- Cools three power devices in a server power supply, in air drawn along y: about 5 l/s through the whole case, entering at up to 55 °C.
- Datum: x from the device face, y from the front end, z from the underside.
- Devices, all screwed on at z 15.4 with M3 × 6: a bridge rectifier (22 wide, tab 3.5, 11 W) at y 11.5; a transistor (11 wide, tab 2.8, 6 W) at y 29; a diode (10.2 wide, tab 2.8, 5 W) at y 41.
- It stands on two knurled pins, 2 mm thick, at x 2.5, y 9.4 and 37.6, which enter it by 5 mm.
- Room: 48 long, 31 high, 15 thick.
- 200,000 a year.

22 W has to leave a block no thicker than 15 mm, so the fins must be thin and close. Skiving from 6063-T6 aluminium gives 19 fins, 0.4 mm thick and 8 mm high at 1.6 mm pitch. Both sides together make about 143 cm². Extruded fins of 1 mm with the same gaps would number only 13.

The fins run along y with the air. The sink is 47 mm long, just enough for the three devices side by side, and 29.2 mm high.

The base is 5 mm thick. The device screws enter it by 2.5 to 3.2 mm, so threads 4 mm deep are enough. The drill's full width goes to 4.8 mm, which leaves room for the tap's lead. The model ends the hole flat there, but a 118° point reaches 0.75 mm further and breaks through the base by 0.55 mm. It is 1.8 mm wide there and the gap between the fins 1.2 mm, so it also nicks the feet of two fins, up to 0.2 mm high. That costs hardly any cooling, and the screws end at 3.2 mm. The pins press into 2 mm holes, 6 mm deep, in the underside.

The model, in FreeCAD:

```python
"""Boost heat sink."""

import FreeCAD as App
import Part
from FreeCAD import Vector

SINK_LIFT, SINK_BASE, FIN, FIN_H, FIN_PITCH, FINS = 2, 5, 0.4, 8, 1.6, 19
SINK_H = FIN + FIN_PITCH * (FINS - 1)
SINK_FRONT, SINK_LENGTH = 33.5, 47
SINK_PIN_AT, SINK_PIN_DEPTH = (0.2, 0.8), 6  # shares of the length
DEVICE_Z, SINK_THREAD, SINK_DRILL = 17.4, 4, 4.8  # the screws' height over the board; depths of their holes
DEVICE_Y = {"D1": 45, "Q1": 62.5, "D2": 74.5}

fins = [
    Part.makeBox(SINK_BASE + FIN_H, SINK_LENGTH, FIN, Vector(0, 0, i * FIN_PITCH))
    for i in range(FINS)
]
sink = Part.makeBox(SINK_BASE, SINK_LENGTH, SINK_H).multiFuse(fins).removeSplitter()

screws = [Vector(0, y - SINK_FRONT, DEVICE_Z - SINK_LIFT) for y in DEVICE_Y.values()]
pins = [Vector(SINK_BASE / 2, share * SINK_LENGTH, 0) for share in SINK_PIN_AT]

result = sink
for screw in screws:
    result = result.cut(Part.makeCylinder(1.5, SINK_THREAD, screw, Vector(1, 0, 0)))
    result = result.cut(Part.makeCylinder(1.25, SINK_DRILL, screw, Vector(1, 0, 0)))
for pin in pins:
    result = result.cut(Part.makeCylinder(1, SINK_PIN_DEPTH, pin))

Part.show(result)
```
